Needed: 40,000 a year of the cap that closes each end of a linear guide block and turns its balls round. Positions are (across, height) from rail centreline and bed; depths from the steel body's end face.

- Balls 2.381 mm: from loaded rows at (±16.6, 9.5) and (±16.6, 6.1) to bores at (±21.24, 10.74) and (±21.24, 4.86).
- Inner guides, half-round, 1.5 mm radius, 8.5 mm high, at (±18.92, 7.8); peg 1.05 × 2.8 mm, 0.5 mm further out. Grease enters their tops.
- Rail head ±16.4 mm, top 9.3 mm, underside 6.3 mm, ball-grooved; neck ±14 mm under it, spreading to ±14.6 mm at 3.7 mm and ±16.5 mm at 1.8 mm.
- Body: M1.6 threads at (±22, 7.8), (±8, 12.6); 2 mm holes, 2 mm deep, at (±22, 14.3).
- M3 grease fitting at (0, 13).
- Retainer tab 8 × 0.6 × 1.25 mm, top at 10.9.
- Strip ends 1.4 × 0.5 × 1.3 mm at (±16.65, 3.75).
- Wires 1 mm at (±14.9, 5.6), hooked outward at depth 5.45 mm; their tips, at ±22.3 mm, bend back to depth 4.4 mm.
- A flat plate covers the outside.
- Table at 17 mm.

Balls slide along this wall in grease, and so many pockets would be dear to machine, so it is moulded in acetal. All pockets open along the rail, so the tool needs no side cores.

The turns are 2.7 mm channels at 2.4 mm radius. They reach 3.75 mm deep, and a 6 mm cap leaves 1.15 mm between them and the wire grooves outside. Tongues reach into the rail's grooves with 0.2 mm of gap, and their flanks lift the balls out.

A duct 1.1 mm wide and 0.9 mm deep leads grease from the port to both guides; the body's face closes it. The middle screws' heads sink 1.4 mm, so the plate lies flat over them. Pins of 1.88 mm locate the cap.

The peg holes are 1.0 mm for a press fit. Grooves take the wires and end in pits for their hooks. Corings from the outside, up to 4 mm deep, thin the heavy upper part. The top stays 0.4 mm below the table.

CAD program (build123d, mm):

```python
"""End cap. Its face at y = 0 lies on the body."""

from math import cos, isclose, radians, sin
from build123d import *

RAIL_W = 33
RAIL_H = 9.3
FOOT_H, WAIST_X, RIDGE_X, RIDGE_Z = 1.8, 14.6, 16.4, 7.8
NECK_X, NECK_Z, NECK_R = 14, 6.3, 0.7  # room under the ridge for the retaining wire
EDGE = 0.3
BALL_D, RACE_R, CONTACT = 2.381, 1.24, 45  # 3/32 inch balls
BALL_X, ROW_RISE = 16.6, 1.7
TURN_R, TURN_TILT, RETURN_D = 2.4, 15, 2.7
BODY_L = 35
UNDER = 2.5
CORNER = 1
CHANNEL_Z = 11
ROOT_R = 0.5
REBATE_Z = 4
SCREW_X = 22
SCREW_CLEAR = 1.8
CAP_SCREW_X = 8
CAP_SCREW_Z = 12.6
CAP_SCREW_SUNK = 1.4
PIN_Z = 14.3
PIN_D = 2
PIN_L = 1.5
CAP_W, CAP_T, CAP_TOP, DRAFT = 49.2, 6, 16.6, 0.5
CAP_GAP, PLAY, PIN_PLAY = 0.2, 0.1, 0.12
PORT_Z, PORT_THREAD = 13, 3  # ISO metric M3 for the grease nipple
DUCT_Z, DUCT_W, DUCT_DEPTH = 14.8, 1.1, 0.9
SCOOP_X, SCOOP_RISE, SCOOP_D, SCOOP_BACK, NOSE_BACK = 16, 1.05, 1.5, 2.6, 1.7  # the scoops' blunt tips
CORINGS = [(8.6, 13.5, 10.8, 3.8, 4), (19.3, 14.3, 8.2, 2.2, 4), (22.2, 10.9, 2.4, 2.2, 2)]
GUIDE_R, GUIDE_L = 1.5, 8.5
PEG_X = 0.5
PEG_D = 1
PEG_L = 2.8
TAB_W, TAB_T, TAB_L = 8, 0.6, 1.5
GATE_ROOM = 0.45  # for the stub of the retainer's gate
CORE_T = 0.5
SLOT_X, SLOT_W, SLOT_H, SLOT_FLARE = 16.8, 2, 0.85, 6  # mouth of the slot for a bottom seal's steel strip
WIRE_D, WIRE_X, WIRE_Z = 1, 14.9, 5.6
WIRE_L, WIRE_END_PLAY, GROOVE_L = 45.9, 0.1, 9.3
HOOK_L, HOOK_R, BARB_L, BARB_ANGLE = 6.8, 1.6, 1.2, 60
HEAD_CLEAR = 3.4
SIDES = (1, -1)
GUIDE_X = BALL_X + TURN_R * cos(radians(TURN_TILT))
CORE_Z = REBATE_Z - CORE_T
SCREWS = [(side * SCREW_X, RIDGE_Z) for side in SIDES]
CAP_SCREWS = [(side * CAP_SCREW_X, CAP_SCREW_Z) for side in SIDES]
TAPPED = SCREWS + CAP_SCREWS
PINS = [(side * SCREW_X, PIN_Z) for side in SIDES]
LEGS = [Pos(GUIDE_X, 0, RIDGE_Z), Pos(-GUIDE_X, 0, RIDGE_Z) * Rot(0, 180, 0)]
TURNS = [Pos(BALL_X - GUIDE_X, 0, row * ROW_RISE) * Rot(0, -row * TURN_TILT, 0) * Pos(TURN_R, 0) for row in SIDES]
CIRCUITS = [leg * turn for turns in (TURNS, TURNS[::-1]) for leg, turn in zip(LEGS, turns)]  # the upper pair, then the lower


def symmetric(*half):
    return [*half, *[(-x, z) for x, z in reversed(half)]]


def race_centres(toward):
    """Centres of the rail's (1) or the body's (-1) raceways, set off so that the balls touch at the contact angle."""
    shift = toward * (RACE_R - BALL_D / 2)
    x, rise = BALL_X + shift * cos(radians(CONTACT)), ROW_RISE + shift * sin(radians(CONTACT))
    return symmetric((x, RIDGE_Z - rise), (x, RIDGE_Z + rise))


def rail_outline(gap=0, stock=0):
    """The rail's outline, with a gap all round or with stock on its ground faces."""
    foot = RAIL_W / 2 + stock
    with BuildSketch() as outline:
        Polygon(*symmetric((foot, -stock), (foot, FOOT_H - stock), (WAIST_X, FOOT_H + RAIL_W / 2 - WAIST_X),
                           (NECK_X, NECK_Z), (RIDGE_X, NECK_Z), (RIDGE_X, RAIL_H + stock)), align=None)
        fillet(outline.vertices().filter_by(lambda v: isclose(abs(v.X), NECK_X)), NECK_R)
        if gap:
            offset(amount=gap, kind=Kind.INTERSECTION)
        with Locations(*race_centres(1)):
            Circle(RACE_R - gap - stock, mode=Mode.SUBTRACT)
    return outline.sketch


def cap_outline():
    with BuildSketch() as outline:
        Polygon(*symmetric((CAP_W / 2, UNDER), (CAP_W / 2, CAP_TOP)), align=None)
        chamfer(outline.vertices().group_by(Axis.Y)[0], CORNER)
        fillet(outline.vertices().group_by(Axis.Y)[-1], EDGE)
    return outline.sketch


def wire_path(length=WIRE_L, barb=BARB_L):
    x, y = WIRE_X + HOOK_L, length / 2
    half = [(WIRE_X, y), (x, y), (x + barb * cos(radians(BARB_ANGLE)), y - barb * sin(radians(BARB_ANGLE)))]
    with BuildLine() as path:
        FilletPolyline(*[(u, -v) for u, v in reversed(half)], *half, radius=HOOK_R)
    return path.wire()


def wire_groove():
    """Along a cap's scoop and across its outer face, to a pit into which the barb snaps. The seal plate shuts it in."""
    with BuildSketch() as land:
        path = wire_path(WIRE_L - WIRE_END_PLAY, HOOK_L)
        make_face([*path.edges(), Edge.make_line(path @ 0, path @ 1)])
        offset(amount=-WIRE_D / 2)
    with BuildPart() as groove:
        with BuildSketch(Plane((0, BODY_L / 2, WIRE_Z))):
            with Locations((WIRE_X - WIRE_D, -BODY_L / 2 - CAP_T)):
                Rectangle(WIRE_D + HOOK_R, CAP_T, align=Align.MIN)
                Rectangle(GROOVE_L, BARB_L + WIRE_D, align=Align.MIN)
            add(land.sketch, mode=Mode.SUBTRACT)
        extrude(amount=(WIRE_D + PIN_PLAY) / 2, both=True)
        mirror(about=Plane.YZ)
    return groove.part


def cap_pockets():
    """What is sunk into a cap's inner face."""
    with BuildPart() as pockets:
        # Turns, and seats for the return guides
        with Locations(*CIRCUITS):
            Torus(TURN_R, RETURN_D / 2)
            Cylinder(TURN_R, RETURN_D)
        with Locations(*LEGS):
            Cylinder(GUIDE_R + PLAY, GUIDE_L + 2 * PLAY)
            with Locations((PEG_X, 0)):
                Cylinder(PEG_D / 2, 2 * (PEG_L + EDGE), rotation=(90, 0, 0))
        # The scoops end in lands, in the raceways and beside the wires; their flanks lift the balls
        with BuildSketch(Plane.XZ), Locations((0, RIDGE_Z)), GridLocations(2 * SCOOP_X, 2 * SCOOP_RISE, 2, 2):
            Circle(SCOOP_D / 2)
        extrude(amount=SCOOP_BACK)
        with BuildSketch(Plane.XZ), Locations(*symmetric((WIRE_X + WIRE_D / 2, WIRE_Z))):
            Rectangle(2 * WIRE_D, WIRE_D + PIN_PLAY)
        extrude(amount=NOSE_BACK)
        # Grease duct from the port to both return guides
        with BuildSketch(Plane.XZ), Locations((0, DUCT_Z)):
            SlotCenterToCenter(2 * GUIDE_X, DUCT_W)
            with GridLocations(GUIDE_X, 0, 3, 1):
                Rectangle(DUCT_W, DUCT_Z - RIDGE_Z - GUIDE_L / 2, align=(Align.CENTER, Align.MAX))
        extrude(amount=DUCT_DEPTH)
        # A slot for the retainer, and flared ones for the bottom seals
        with BuildSketch(Plane.XZ), Locations((0, CHANNEL_Z - PLAY - TAB_T / 2)):
            Rectangle(TAB_W + 2 * PLAY, TAB_T + 2 * PLAY)
        extrude(amount=TAB_L + GATE_ROOM)
        with BuildSketch(Plane.XZ), Locations(*symmetric((SLOT_X, CORE_Z + CORE_T / 2))):
            RectangleRounded(SLOT_W, SLOT_H, PLAY)
        extrude(amount=TAB_L, taper=SLOT_FLARE)
    return pockets.part


port = PORT_THREAD

with BuildPart() as cap:
    with BuildSketch(Plane.XZ):
        add(cap_outline())
        add(rail_outline(CAP_GAP), mode=Mode.SUBTRACT)
    extrude(amount=CAP_T)
    draft(cap.faces().filter_by(Axis.Y, reverse=True), Plane.XZ, DRAFT)
    add(cap_pockets(), mode=Mode.SUBTRACT)
    add(wire_groove(), mode=Mode.SUBTRACT)
    for x, z, width, height, depth in CORINGS:
        with BuildSketch(Plane.XZ.offset(CAP_T)):
            with Locations(*symmetric((x, z))):
                RectangleRounded(width, height, ROOT_R)
            with Locations(*CAP_SCREWS):  # bosses
                Circle(HEAD_CLEAR / 2, mode=Mode.SUBTRACT)
        extrude(amount=-depth, taper=2 * DRAFT, mode=Mode.SUBTRACT)
    with BuildSketch(Plane.XZ.offset(CAP_T)), Locations(*CAP_SCREWS):
        Circle(HEAD_CLEAR / 2 + PLAY)
    extrude(amount=-CAP_SCREW_SUNK, mode=Mode.SUBTRACT)
    with BuildSketch(Plane.XZ):
        with Locations(*TAPPED):
            Circle(SCREW_CLEAR / 2)
        with Locations((0, PORT_Z)):
            Circle(port / 2)
    extrude(amount=CAP_T, mode=Mode.SUBTRACT)
    with BuildSketch(Plane.XZ), Locations(*PINS):
        Circle((PIN_D - PIN_PLAY) / 2)
    extrude(amount=-PIN_L)
    chamfer(cap.edges().group_by(Axis.Y)[-1], EDGE)

result = cap.part
```
